The left door of a wardrobe has an arched top, and this rail forms it. x runs from the hinge stile's inner edge; heights are from the top of the panel opening on that side.

- The free stile's inner edge is at x 360. The stiles end at height 66 (hinge side) and 111 (free side), and the rail must finish level with both.
- The panel opening's edge is level to x 14, rises 45 mm by x 224, then is level again. The panel's edge, 5.5 mm thick, reaches 9.5 mm past it and needs 2.5 mm of air.
- Both stiles are 18 mm thick, with a central groove 6 mm wide and 12 deep. 8 mm dowels stand out 19 mm, at heights 20 and 46 on the hinge side, 65 and 91 on the other.
- A child hanging on the door puts 14 Nm on each end.

Make 2,000 a year.

An arch cut from a straight board has grain running out at its edges, so I keep the rise gentle. Two arcs of about 328 and 185 mm radius meet without a kink, and the steepest part leans 24 degrees.

The rail is 18 mm pine. Its upper edge repeats the lower one 66 mm higher, which brings both ends level with the stiles. Measured square to the slope, 60 mm remains, or 48 mm above the panel groove. Even with the full end moment there, the stress is 14,000 / (18 × 48² / 6) = 2 MPa.

Stub tenons, 5.8 mm thick and 11.5 mm long, fill the stiles' grooves. The dowel holes are 20 mm deep. The lower edge gets a groove 6 by 12 mm that follows the arch, and the front edges a 4 mm round. One set-up on the router cuts outline, tenons, groove and rounds.

CAD program (CadQuery, mm):

```python
"""Left top rail."""

import cadquery as cq

WIDTH = 1040
T = 16  # edge-glued pine boards
TRIM_T = 18  # crowns and plinths
RISE = 45  # of the arches in crown and doors
INNER = WIDTH / 2 - TRIM_T - T  # centre line to a side's inner face
OVERLAY = 7.5
DOOR_GAP = 3
DOOR_W = INNER + OVERLAY - DOOR_GAP / 2
DOOR_T = 18
DOOR_ARCH = (80, 290, 0.64)
FRAME, FRAME_R = 66, 4  # width of stiles and rails; radius on their front edges
GROOVE_W, GROOVE_D = 6, 12
TENON_T, TENON_L = 5.8, 11.5
RAIL_DOWELS, RAIL_DOWEL_L, RAIL_DOWEL_IN = 26, 40, 21  # two through each tenon: apart, long, into the stile
OPENING_W = DOOR_W - 2 * FRAME
DOWEL_D = 8
GLUE_ROOM = 0.1  # on a dowel's hole


def pair(pitch):
    return -pitch / 2, pitch / 2


def door_edge(plane, past=0):
    """The rail's lower edge, from hinge side to free side, reaching beyond the stiles' inner edges by past."""
    foot, head, hollow = DOOR_ARCH
    foot, head = foot - DOOR_W / 2, head - DOOR_W / 2
    return (
        plane.moveTo(-OPENING_W / 2 - past, 0)
        .lineTo(foot, 0)
        .tangentArcPoint((foot + hollow * (head - foot), hollow * RISE), relative=False)
        .tangentArcPoint((head, RISE), relative=False)
        .lineTo(OPENING_W / 2 + past, RISE)
    )


def rail_face(plane, past=0):
    """The face between the rail's two arched edges."""
    foot, head, hollow = DOOR_ARCH
    foot, head = foot - DOOR_W / 2, head - DOOR_W / 2
    return (
        door_edge(plane, past)
        .lineTo(OPENING_W / 2 + past, RISE + FRAME)
        .lineTo(head, RISE + FRAME)
        .tangentArcPoint((foot + hollow * (head - foot), hollow * RISE + FRAME), relative=False)
        .tangentArcPoint((foot, FRAME), relative=False)
        .lineTo(-OPENING_W / 2 - past, FRAME)
        .close()
    )


# Origin: midway between the stiles (the brief's x 180), level with the lower edge's hinge end, on the back; the hinge side is at -x
rail = (
    rail_face(cq.Workplane("XZ"))
    .extrude(DOOR_T)
    .faces("<Y")
    .edges("not |Z")
    .fillet(FRAME_R)
)

middle = (0, -DOOR_T / 2, 0)
tenons = rail_face(cq.Workplane("XZ", origin=middle), TENON_L).extrude(TENON_T / 2, both=True)

groove = (
    door_edge(cq.Workplane("XZ", origin=middle))
    .lineTo(OPENING_W / 2, -FRAME)
    .lineTo(-OPENING_W / 2, -FRAME)
    .close()
    .offset2D(GROOVE_D, "intersection")
    .extrude(GROOVE_W / 2, both=True)
)

rail = rail.union(tenons).cut(groove)

for way, z in (-1, FRAME / 2), (1, FRAME / 2 + RISE):
    dowel_holes = (
        cq.Workplane("YZ", origin=(way * (OPENING_W / 2 + TENON_L), 0, 0))
        .pushPoints([(-DOOR_T / 2, z + dz) for dz in pair(RAIL_DOWELS)])
        .circle((DOWEL_D + GLUE_ROOM) / 2)
        .extrude(-way * (TENON_L + RAIL_DOWEL_L - RAIL_DOWEL_IN + 1))
    )
    rail = rail.cut(dowel_holes)

result = rail
```
